- Where it works: each side arm of a drone hinges on a nylon stub that sits between the roof and floor of a nylon pod. Two of these per pod lock the stub in place; one of the two is also the arm's pivot.
- Pod: roof and floor 4.2 mm thick, outer faces 63.6 mm apart, holes reamed to 8.0 mm right through pod and stub.
- The arm's root turns on it with an 8.1 mm bore.
- An M6 bolt runs through the middle and must pull roof and floor onto the stub.
- Load: 161 N m of arm bending, taken as a pair of forces in roof and floor, 59.4 mm apart. That is 2.7 kN in each, shared by two.
- Wet, with fertiliser; 24,000 a year.

Each end takes about 1.36 kN sideways. An M6 bolt alone would rattle in an 8 mm hole and cut the nylon with its thread, so a smooth tube has to fill the gap.

I saw it from 7.938 mm (5/16 inch) stainless tube with a 0.9 mm wall. It slips into the reamed hole with 0.06 mm to spare and passes the M6 bolt through 6.14 mm. Bearing on the 4.2 mm roof is 1,360 / (7.94 x 4.2) = 41 MPa, and the mean shear in the tube is 1,360 / 19.9 mm2 = 68 MPa. The bolt inside backs it in bending.

Its length is 63.4 mm, 0.2 less than the pod. The bolt therefore draws the pod tight on the stub before it meets the steel, and then can't crush the nylon further.

CAD program (CadQuery, mm):

```python
"""Pod sleeve."""

import cadquery as cq

SLEEVE_D, SLEEVE_WALL = 7.938, 0.9  # 5/16 inch steel tube round the M6 bolts
FORK_OUT = 27.5
POD_MOUTH, POD_SKIN = FORK_OUT + 0.1, 4.2  # half the mouth at the pivot, and the roof and floor under their ribs
POD_GRIP = POD_MOUTH + POD_SKIN
length = 2 * POD_GRIP - 0.2

result = (
    cq.Workplane("XY")
    .circle(SLEEVE_D / 2)
    .circle(SLEEVE_D / 2 - SLEEVE_WALL)
    .extrude(length / 2, both=True)
)
```
